This bracket carries the left end of a snow plow's blade linkage under the overhanging front deck. Measure back from the link pivots, down from the deck's underside and outward from the body's side face. The deck has 11 mm holes at 39 mm back, 34 and 72 mm out, and at 105 mm back, 72 mm out. Two M10 nuts in the body's side sit 150 mm back, 30 down and 96 back, 82 down, behind one 5 mm spacer. A 5 mm pivot plate, flush with that spacer, takes two M8 bolts 32 mm back, 140 and 194 down; its pivots are 134 and 209 down. A tyre runs 104 mm out. A blade stalled on one corner pushes the lower pivot back with 2.6 kN and pulls the upper forward with 1.2 kN. The blade's snap-back may briefly reach 12 kN. A tow strap must find a hold. Fifty a year.

The load arrives low down and must reach the deck and the body's side without the bracket folding. One piece of 5 mm S550MC steel does it, laser cut, bent twice to a 7.5 mm inside radius and powder coated.

The upright web lies 5 mm off the body, flush on the pivot plate and spacer. A top flange reaches out to 88 mm from the body under the deck for three M10 screws, and the web's rear ear takes the two M10 stay screws. A second flange across the front stiffens the web; the outermost edge stays 16 mm from the tyre.

Below, the web narrows to a leg. At the upper M8 bolt it is 54 mm wide less a 9 mm hole: 2.6 kN × 69 mm = 180 N m gives about 95 MPa. A four-sided window at the top of the leg takes the tow strap.

The snap-back sets the steel. If the lower pivot takes all of it, 12 kN × 69 mm = 828 N m gives about 435 MPa at the leg's front edge. S355 yields at 355 MPa, so a leg of it might stay bent; S550MC yields at 550 MPa. Beside the window, 120 mm above that pivot, only a 12 mm strip is left at the front: 12 kN × 120 mm = 1440 N m gives about 350 MPa there, before the strips' own bending is added. A wider leg in S355 would not relieve that strip, so the whole bracket is of S550MC, which still takes the 7.5 mm bends. Small spots may still yield, so the first hangers should be inspected after trials.

The part in CadQuery (millimetres):

```python
"""Left hanger. Its origin lies on the web's inner face, at the height of the deck's underside and over the link pivots."""

import cadquery as cq

PLATE = 5
WIDE_BEND = 7.5  # the tightest inside radius for 5 mm S550MC
CLEAR = {3: 3.4, 4: 4.5, 5: 5.5, 6: 6.6, 8: 9, 10: 11}  # clearance holes, by thread
TUB_X = 140
TUB_TOP = 322
HANGER_BOLTS = [(212, -533), (212, -467), (174, -533)]
PIVOT_Y = -572
HANGER_X, HANGER_FRONT, HANGER_REAR, HANGER_WIDE = TUB_X + PLATE, -562, -452, 228
HANGER_LEG = [(-479, 226), (-540, 98), (-554, 98), (-554, 228)]
HANGER_WINDOW = [(-503, 246), (-536, 246), (-536, 204), (-520, 204)]  # takes a tow strap
GUSSET = [(224, 307), (224, 266), (196, 236)]
GUSSET_HOLES = [(182, 283), (182, 256)]
PLATE_BOLTS = [(-540, 182), (-540, 128)]  # M8 of class 10.9
STAY_BOLTS, STAY_EAR = [(-422, 292), (-476, 240)], [(-407, 307), (-407, 284), (-465, 226)]  # two M10 screws hold the hanger to the body's side


def local(points):
    return [(y - PIVOT_Y, z - TUB_TOP) for y, z in points]


front, rear, wide = HANGER_FRONT - PIVOT_Y, HANGER_REAR - PIVOT_Y, HANGER_WIDE - HANGER_X
inset, tall = front + 2 * PLATE + 4, GUSSET[0][1] - TUB_TOP
low = GUSSET[-1][1] - TUB_TOP

window = cq.Workplane("YZ").polyline(local(HANGER_WINDOW)).close().extrude(PLATE).edges("|X").fillet(4)
web = (
    cq.Workplane("YZ")
    .polyline([*local(STAY_EAR + HANGER_LEG), (inset, low - 6), (inset, tall)])
    .close()
    .pushPoints(local(PLATE_BOLTS))
    .circle(CLEAR[8] / 2)
    .pushPoints(local(STAY_BOLTS))
    .circle(CLEAR[10] / 2)
    .extrude(PLATE)
    .cut(window)
)

middle = (inset + rear) / 2
top_flange = (
    cq.Workplane("XZ", origin=(0, rear, 0))
    .polyline([(wide, 0), (0, 0), (0, tall), (PLATE, tall), (PLATE, -PLATE), (wide, -PLATE)])
    .close()
    .extrude(rear - inset)
    .edges(cq.selectors.NearestToPointSelector((0, middle, 0)))
    .fillet(WIDE_BEND + PLATE)
    .edges(cq.selectors.NearestToPointSelector((PLATE, middle, -PLATE)))
    .fillet(WIDE_BEND)
)

middle = (low + tall) / 2
front_bend = (
    cq.Workplane("XY", origin=(0, 0, low))
    .polyline([
        (0, inset), (0, front), (3 * PLATE, front),
        (3 * PLATE, front + PLATE), (PLATE, front + PLATE), (PLATE, inset),
    ])
    .close()
    .extrude(tall - low)
    .edges(cq.selectors.NearestToPointSelector((0, front, middle)))
    .fillet(WIDE_BEND + PLATE)
    .edges(cq.selectors.NearestToPointSelector((PLATE, front + PLATE, middle)))
    .fillet(WIDE_BEND)
)

gusset = (
    cq.Workplane("XZ", origin=(0, front, 0))
    .polyline([(3 * PLATE, low), (3 * PLATE, tall), *[(x - HANGER_X, z - TUB_TOP) for x, z in GUSSET]])
    .close()
    .pushPoints([(x - HANGER_X, z - TUB_TOP) for x, z in GUSSET_HOLES])
    .circle(CLEAR[6] / 2)
    .extrude(-PLATE)
)

bolt_holes = (
    cq.Workplane("XY")
    .pushPoints([(x - HANGER_X, y - PIVOT_Y) for x, y in HANGER_BOLTS])
    .circle(CLEAR[10] / 2)
    .extrude(-PLATE)
)

result = web.union(top_flange).union(front_bend).union(gusset).cut(bolt_holes)
```
